A gas valve is turned by a folding wire handle. The wire's two ends spring into a cross hole in the valve's stem from opposite sides. The stem is thin, so the ends have little to hold on to and could twist out. This part goes round the stem to cure that.

- Stem: 4.2 mm across, with a 2.05 mm cross hole 3 mm from its end.
- Handle: 2 mm spring wire. Each end is straight for 4.3 mm from the stem's axis, then bends away.
- The handle folds about the cross hole through some 200° and should stay where it is put.
- With the valve shut, a fixed nut lies 4.5 mm from the cross hole's axis, on the side away from the stem's end.
- Torque by hand: up to 0.5 Nm.
- Fitted without tools or adhesive.
- Outdoors; 3,000 a year.

In the bare stem each wire end has only 2.1 mm of hole. A sleeve 10 mm across carries the hole out to 5 mm from the axis, so each end is guided over more than twice the length.

The diameter does a second job. The wire starts to bend at 4.3 mm, just inside the sleeve's surface, so the bends press on the mouths of the hole. That friction holds the folded handle in place.

It is 6 mm long with the hole in the middle. One end is then flush with the stem's end, and the other stays 1.5 mm from the nut when the valve is shut. The bore is 4.3 mm, an easy slide on the stem. Nothing else fixes it: the wire passes through both parts and pins them together.

Brass C360 bar of 10 mm needs no turning outside. It is drilled, chamfered at one end, parted off, and cross-drilled 2.05 mm in a jig.

CAD program (FreeCAD, mm):

```python
"""Handle sleeve. Lengthens the stem's cross hole, so that the handle's ends can't twist out."""

import FreeCAD as App
import Part
from FreeCAD import Vector

STEM_D = 4.2
HANDLE_HOLE = 2.05
SLEEVE_D, SLEEVE_L = 10, 6  # on the stem, round the handle's ends
EDGE = 0.5  # chamfer on turned pieces

sleeve = Part.makeCylinder(SLEEVE_D / 2, SLEEVE_L, Vector(0, 0, -SLEEVE_L / 2))
top_edges = [e for e in sleeve.Edges if e.BoundBox.ZMin > 0]
sleeve = sleeve.makeChamfer(EDGE, top_edges)
stem_hole = Part.makeCylinder((STEM_D + 0.1) / 2, 2 * SLEEVE_L, Vector(0, 0, -SLEEVE_L))
handle_hole = Part.makeCylinder(
    HANDLE_HOLE / 2, 2 * SLEEVE_D, Vector(0, -SLEEVE_D, 0), Vector(0, 1, 0)
)

result = sleeve.cut(stem_hole).cut(handle_hole)
Part.show(result)
```
